- The left one of two tail planes that make a towed vehicle climb and dive, 5 to 15 knots, turning ±20°.
- Wanted at 15 knots (30 kPa): about 390 N of lift either way at a lift coefficient of 0.6, with little torque on the shaft.
- Shaft stub: 15.9 mm diameter, 112 long from the plane's root face, with M6 threads right across it at 35, 65 and 95 from that face, lying along the chord.
- The drive can put 46 N·m into this plane alone if it jams.
- Room, from the shaft's axis and the root face: 135 mm aft, where guard tubes converge. Outward, the guards reach 137.
- Must come off on deck with a hex key.
- Sea water, floating debris. 12 each year.

390 N at 30 kPa and a coefficient of 0.6 needs 0.0217 m². A chord of 165 and a span of 128 give 0.0211, within 3 %. Lift is wanted both ways, so the section is symmetric. The shaft sits 42 mm behind the nose, a quarter of the chord, near the centre of lift; that keeps the torque small. The tail then ends 123 aft, inside the guards.

HDPE takes knocks and weighs almost nothing in water. The steel stub runs through most of the span and carries the bending. At 28 mm thick, about 6 mm of plastic remains over the 16 mm bore.

Three M6 × 30 set screws go in from the nose through 6.1 holes and thread into the stub. Each stands out 7 mm at both sides. Nothing clamps them, so low-strength threadlocker keeps them from working out; a hex key still frees them. Jammed, each passes 15.3 N·m over 23 mm: 667 N on 6 × 7 mm, or 16 MPa, below HDPE's yield of about 25.

Milling from block suits the curved flanks. The trailing edge is left 2 mm thick.

CAD program (CadQuery, mm):

```python
"""Port plane."""

from math import atan2, cos, degrees, radians, sin
import cadquery as cq

STUB_D = 16
STUB_L = 112
PLANE_SPAN = 128
PLANE_NOSE = 42
PLANE_TAIL = 123
PLANE_T = 28
PLANE_NOSE_R = 5.5
PLANE_CROWN = 5
PLANE_EDGE = 2
PLANE_PINS, PLANE_PIN_L = (35, 65, 95), 30


def polar(r, angle):
    return r * cos(radians(angle)), r * sin(radians(angle))


def foil():
    """A symmetric section of tangent arcs; the shaft lies at the quarter chord."""
    half, nose_x = PLANE_T / 2, PLANE_NOSE - PLANE_NOSE_R
    flank_r = ((nose_x + PLANE_CROWN) ** 2 + half ** 2 - PLANE_NOSE_R ** 2) / (2 * (half - PLANE_NOSE_R))
    drop = half - PLANE_EDGE / 2
    tail_r = ((PLANE_TAIL - PLANE_CROWN) ** 2 + drop ** 2) / (2 * drop)
    x, y = polar(PLANE_NOSE_R, degrees(atan2(flank_r - half, nose_x + PLANE_CROWN)))
    return (
        cq.Workplane("XY")
        .moveTo(-PLANE_TAIL, -PLANE_EDGE / 2)
        .lineTo(-PLANE_TAIL, PLANE_EDGE / 2)
        .radiusArc((-PLANE_CROWN, half), tail_r)
        .radiusArc((nose_x + x, y), flank_r)
        .threePointArc((PLANE_NOSE, 0), (nose_x + x, -y))
        .radiusArc((-PLANE_CROWN, -half), flank_r)
        .radiusArc((-PLANE_TAIL, -PLANE_EDGE / 2), tail_r)
        .close()
    )


def shaft_bore(hand):
    """The bore for the shaft, countersunk at the root and with a drill point at its end."""
    r, depth, countersink = STUB_D / 2, STUB_L + 2, STUB_D + 1.5
    return (
        cq.Workplane("XZ")
        .polyline([
            (0, 0),
            (countersink / 2, 0),
            (r, hand * (countersink - STUB_D) / 2),
            (r, hand * depth),
            (0, hand * (depth + 0.3 * STUB_D)),
        ])
        .close()
        .revolve(360, (0, 0), (0, 1))
    )


def pin_hole():
    """A hole along the chord for a screw that pins the shaft; it crosses the shaft in the neutral plane of its bending under lift."""
    d, end = 6.1, -(PLANE_PIN_L / 2 + 1)
    return (
        cq.Workplane("XY")
        .polyline([(PLANE_NOSE, 0), (PLANE_NOSE, d / 2), (end, d / 2), (end - 0.3 * d, 0)])
        .close()
        .revolve(360, (0, 0), (1, 0))
    )


hand = -1

plane = foil().extrude(hand * PLANE_SPAN).cut(shaft_bore(hand))
for z in PLANE_PINS:
    plane = plane.cut(pin_hole().translate((0, 0, hand * z)))

result = plane
```
